In the fast stage of a nutrunner's planetary reducer, three equal wheels run between the sun and the ring. Design that wheel.

- Sun 21 teeth, ring 57 teeth, module 0.8, 20 degrees, straight teeth; the wheel's axis is 15.6 mm from the sun's.
- It runs on a hardened 5 mm pin through a needle cage of 5 x 8 x 8 mm (pin, outside, width), which has no outer race of its own.
- Hardened 1 mm washers lie at both ends, inside a 10.2 mm gap between the carrier's cheeks.
- Tooth force about 375 N at the sun and again at the ring, so 750 N on the needles.
- Up to 4,650 rpm on its pin, both directions, greased yearly.
- 600 a year.

Eighteen teeth fill the space between sun and ring: (57 − 21)/2. The wheel is then 16 mm over the tips.

With no outer race in the cage, the bore itself has to be one. That calls for a hard, ground surface, so the wheel is 16MnCr5, turned, hobbed and case-hardened, and the bore is ground last. It is drawn at 8.01 mm, which gives the needles 0.01 mm of play. Between the bore and the tooth roots at 12.4 mm there remain 2.2 mm of steel.

The width is 8 mm, the same as the cage, so the tooth does not overhang the cage. With both washers in place that leaves 0.2 mm of end play in the gap. The end faces are plain, and small chamfers keep the bore's edges from scraping the washers.

CAD program (build123d, mm):

```python
"""First planet."""

from collections import namedtuple
from math import acos, cos, degrees, dist, pi, radians, sin, tan
from build123d import *

Turned = namedtuple("Turned", "start outside inside grooves edge", defaults=((), (), 0.4))
Gear = namedtuple("Gear", "module teeth shift")
EASE = 0.01  # ground bores for needles, G6
PINION = Gear(0.8, 21, 0)
BACKLASH = 0.04  # off each wheel
SUN = Gear(0.8, 21, 0)
PLANET = Gear(0.8, 18, 0)
SUN_D, PLANET_D, PINION_D = (gear.module * (gear.teeth + 2 + 2 * gear.shift) for gear in (SUN, PLANET, PINION))
PIN_D, NEEDLE_D, CAGE_L = 5, 1.5, 8  # needle cage K5x8x8
PLANET_BORE = PIN_D + 2 * NEEDLE_D + EASE
FIRST_W, SECOND_W = CAGE_L, 3 * CAGE_L
FIRST_PLANET, SECOND_PLANET = (Turned(0, [(PLANET_D, width)], [(PLANET_BORE, width)], edge=0.3) for width in (FIRST_W, SECOND_W))


def polar(radius, angle):
    return radius * cos(radians(angle)), radius * sin(radians(angle))


def chamfered(start, steps, edge, side):
    """Corners (radius, height) along a stepped outside (side 1) or inside (side -1), with every open edge chamfered."""
    points, low = [], start
    for k, (diameter, high) in enumerate(steps):
        radius = diameter / 2
        drops = [side * (diameter - steps[n][0]) / 2 if 0 <= n < len(steps) else 2 * edge for n in (k - 1, k + 1)]
        below, above = (max(drop, 0) if drop <= edge else min(edge, drop / 2) for drop in drops)
        points += [(radius - side * below, low), (radius, low + below), (radius, high - above), (radius - side * above, high)]
        low = high
    return [p for p, before in zip(points, [None] + points) if before is None or dist(p, before) > 1e-6]


def half_section(piece, roots=()):
    """Half the section of a turned piece; roots are inside corners to round, each (diameter, height, radius)."""
    outside = chamfered(piece.start, piece.outside, piece.edge, 1)
    inside = chamfered(piece.start, piece.inside, piece.edge, -1) if piece.inside else [(0, piece.start), (0, outside[-1][1])]
    with BuildSketch(Plane.XZ) as section:
        Polygon(*outside, *reversed(inside), align=None)
        for diameter, height, radius in roots:
            fillet([v for v in section.vertices() if dist((v.X, v.Y), (diameter / 2, height)) < 1e-6], radius)
        for diameter, low, high in piece.grooves:
            with Locations((diameter / 2, low)):
                Rectangle(diameter, high - low, align=Align.MIN, mode=Mode.SUBTRACT)
    return section.sketch


def flank(gear, radius, backlash):
    """Half the angle that a 20 degree involute tooth spans at this radius."""
    pitch_r, pressure = gear.module * gear.teeth / 2, radians(20)
    angle = acos(min(pitch_r * cos(pressure) / radius, 1))
    thickness = gear.module * (pi / 2 + 2 * gear.shift * tan(pressure)) - backlash
    return degrees(thickness / (2 * pitch_r) + tan(pressure) - pressure - tan(angle) + angle)


def toothed(gear, tip_d, root_d, backlash):
    """Outline of an involute wheel with a tooth on +x."""
    tip, root = tip_d / 2, root_d / 2
    foot = max(root, gear.module * gear.teeth * cos(radians(20)) / 2)
    step = 360 / gear.teeth
    with BuildLine() as tooth:
        for side in (-1, 1):
            ThreePointArc(*(polar(r, side * flank(gear, r, backlash)) for r in (foot, (3 * foot + 2 * tip) / 5, tip)))
            if foot > root:
                Line(*(polar(r, side * flank(gear, foot, backlash)) for r in (root, foot)))
        ThreePointArc(*(polar(tip, side * flank(gear, tip, backlash)) for side in (-1, 0, 1)))
        ThreePointArc(*(polar(root, step / 2 + side * (step / 2 - flank(gear, foot, backlash))) for side in (-1, 0, 1)))
    wheel = Face(Wire([edge.rotate(Axis.Z, k * step) for k in range(gear.teeth) for edge in tooth.edges()]))
    return wheel if wheel.normal_at().Z > 0 else -wheel


def tooth_gaps(gear, height):
    """What the hob takes away, drawn at this height."""
    pitch_d = gear.module * (gear.teeth + 2 * gear.shift)
    wheel = toothed(gear, pitch_d + 2.2 * gear.module, pitch_d - 2.5 * gear.module, BACKLASH)
    with BuildSketch(Plane.XY.offset(height)) as gaps:
        Circle(pitch_d / 2 + 2 * gear.module)
        add(wheel, mode=Mode.SUBTRACT)
    return gaps.sketch


with BuildPart() as planet:
    revolve(half_section(FIRST_PLANET), Axis.Z)
    extrude(tooth_gaps(PLANET, 0), FIRST_W, mode=Mode.SUBTRACT)

result = planet.part
```
